This piece closes the motor end of an 80 mm planetary reducer, carries the input shaft's bearing and holds the motor's mounting plate. Let z = 0 be its joint with the reducer's ring gear, and let z run toward the motor. The ring has a 63 mm recess, 2.2 mm deep. Four long M4 screws on a 70 mm circle come from the motor's side and tie the whole reducer together. A 50 mm carrier plate turns inside, up to z = −2.2.

The bearing is 35 × 10 mm, from z = 1 to 11, and goes in from the motor's side. The plate has a 60 mm register and sits at z = 29, with four M4 screws on 48 mm. A 22 mm shaft hub turns inside. A 4 kg motor hangs from the plate, its weight about 110 mm from z = 0. It is hosed down. Make 200 a year.

The bearing and the motor's register must run true to each other, so I turn this piece from 6061 and cut both in one chucking. All holes are then drilled from the motor's side.

A 63 mm spigot, 2 mm long, centres it on the ring. Its mouth is opened to 53 mm to clear the turning carrier plate.

Neither joint has an O-ring, so anaerobic sealant on the flange's front face and on the neck's end face keeps the hose's water out. Water can creep in under the tie screws' heads, so the sealant goes all round their holes too.

The flange is 80 mm across and 7 mm thick, and the tie screws' heads sink 4 mm into it. Behind it the body narrows to a 60 mm neck. The heads' pockets reach in to 31.25 mm from the axis, so they clear the neck by 1.25 mm and a key reaches them.

The bearing slides down a 35 mm bore to a shoulder, and a circlip holds it. The neck's wall is 12.5 mm. It needs this for the M4 threads on 48 mm, which leave 4 mm of metal outside and 4.5 mm inside. The motor's weight, 4 × 9.8 × 0.11 = 4.3 N m, is little for such a section.

The part in CadQuery (millimetres):

```python
"""Input housing."""

import math
import cadquery as cq

REDUCER_Y = 106  # front of the reducer; the Y stations are the whole drive's, and NECK_Y is this piece's z = 0
RING_L = 24  # each of its three lengths
STAGE2_Y = REDUCER_Y + RING_L
STAGE1_Y = STAGE2_Y + RING_L
NECK_Y = STAGE1_Y + RING_L
NECK_L = 29
EDGE = 0.5
PILOT = 0.03  # play of a spigot
PITCH = {2.5: 0.45, 3: 0.5, 4: 0.7, 5: 0.8, 6: 1, 8: 1.25}
CLEAR = {3: 3.4, 4: 4.5, 5: 5.5, 6: 6.6}
POINT = math.tan(math.radians(20))  # rise of a 140 degree drill's point
BEARINGS = {
    "6009": (45, 75, 16), "7203": (17, 40, 12), "7202": (15, 35, 11), "6005": (25, 47, 12), "6004": (20, 42, 12), "6003": (17, 35, 10), "6201": (12, 32, 10)}
BORE_CLIPS = {35: (1.5, 37, 5.4, 3.4, 2.5, 6.8), 40: (1.75, 42.5, 5.8, 3.9, 2.5, 7), 42: (1.75, 44.5, 5.9, 4.1, 2.5, 7.1)}
CLIP_PLAY = 0.1


def bore_groove(d, z, side):
    width = BORE_CLIPS[d][0] + CLIP_PLAY
    return BORE_CLIPS[d][1], z - width * (side < 0), width


REDUCER_D = 80
SEAM = 0.2  # broken edge between the reducer's lengths
RING_SPIGOT_D = 63
RING_SPIGOT = 2
TIE_PCD = 70
CARRIER_D = 50
INPUT_BEARING_Y = 179
NECK_PCD = 48
NECK_THREAD = 8.5
INPUT_BEARING_END = INPUT_BEARING_Y + BEARINGS["6003"][2]
NECK_D, NECK_FLANGE_T, TIE_SINK, TIE_HEAD_BORE = 60, 7, 4, 7.5
INPUT_HOUSING_OUTSIDE = [(RING_SPIGOT_D - PILOT, -RING_SPIGOT, 0, 0.3, 0), (REDUCER_D, 0, NECK_FLANGE_T, SEAM, EDGE), (NECK_D - PILOT, NECK_FLANGE_T, NECK_L)]
INPUT_HOUSING_INSIDE = [(CARRIER_D + 3, -RING_SPIGOT, -1, 0.3, 0), (29, -1, INPUT_BEARING_Y - NECK_Y, 0.3, 0.3), (35, INPUT_BEARING_Y - NECK_Y, NECK_L, 0, 0.8)]
INPUT_HOUSING_GROOVES = [bore_groove(35, INPUT_BEARING_END - NECK_Y, 1)]


def polar(r, angle):
    return r * math.cos(math.radians(angle)), r * math.sin(math.radians(angle))


def circle_of(pcd, count, start=0):
    return [polar(pcd / 2, start + 360 * k / count) for k in range(count)]


def contour(steps, inside=False):
    """The corners (r, z) of a turned outside or bore, with a chamfer on each edge that stands out."""
    side, points = -1 if inside else 1, []
    for k, (d, z0, z1, *chamfers) in enumerate(steps):
        rises = [side * (d - steps[n][0]) / 2 if 0 <= n < len(steps) else math.inf for n in (k - 1, k + 1)]
        c0, c1 = (max(min(c, rise), 0) for c, rise in zip(chamfers or (EDGE, EDGE), rises))
        for point in (d / 2 - side * c0, z0), (d / 2, z0 + c0), (d / 2, z1 - c1), (d / 2 - side * c1, z1):
            if not points or math.dist(point, points[-1]) > 1e-6:
                points.append(point)
    return points


def turned(points):
    return cq.Workplane("XZ").polyline(points).close().revolve(360, (0, 0, 0), (0, 1, 0))


def tap_drill(d):
    return round(d - PITCH[d] + 0.001, 1)


def drill_depth(d, thread):
    return thread + 3 * PITCH[d]


def tapped_hole(d, thread):
    """Cutter for a blind tapped hole, from z = 0 down."""
    r, depth = tap_drill(d) / 2, drill_depth(d, thread)
    return turned([(0, 0), (d / 2, 0), (d / 2, -thread), (r, -thread), (r, -depth), (0, -depth - r * POINT)])


TIES_AT = circle_of(TIE_PCD, 4)
NECK_SCREWS_AT = circle_of(NECK_PCD, 4)

housing = turned([*contour(INPUT_HOUSING_OUTSIDE), *reversed(contour(INPUT_HOUSING_INSIDE, inside=True))])
for floor, z, width in INPUT_HOUSING_GROOVES:
    housing = housing.cut(cq.Workplane("XY", origin=(0, 0, z)).circle(floor / 2).extrude(width))

housing = (
    housing.copyWorkplane(cq.Workplane("XY", origin=(0, 0, NECK_FLANGE_T)))
    .pushPoints(TIES_AT)
    .cboreHole(CLEAR[4], TIE_HEAD_BORE, TIE_SINK, NECK_FLANGE_T)
)

neck_screw = tapped_hole(4, NECK_THREAD)
for x, y in NECK_SCREWS_AT:
    housing = housing.cut(neck_screw.translate((x, y, NECK_L)))

result = housing
```
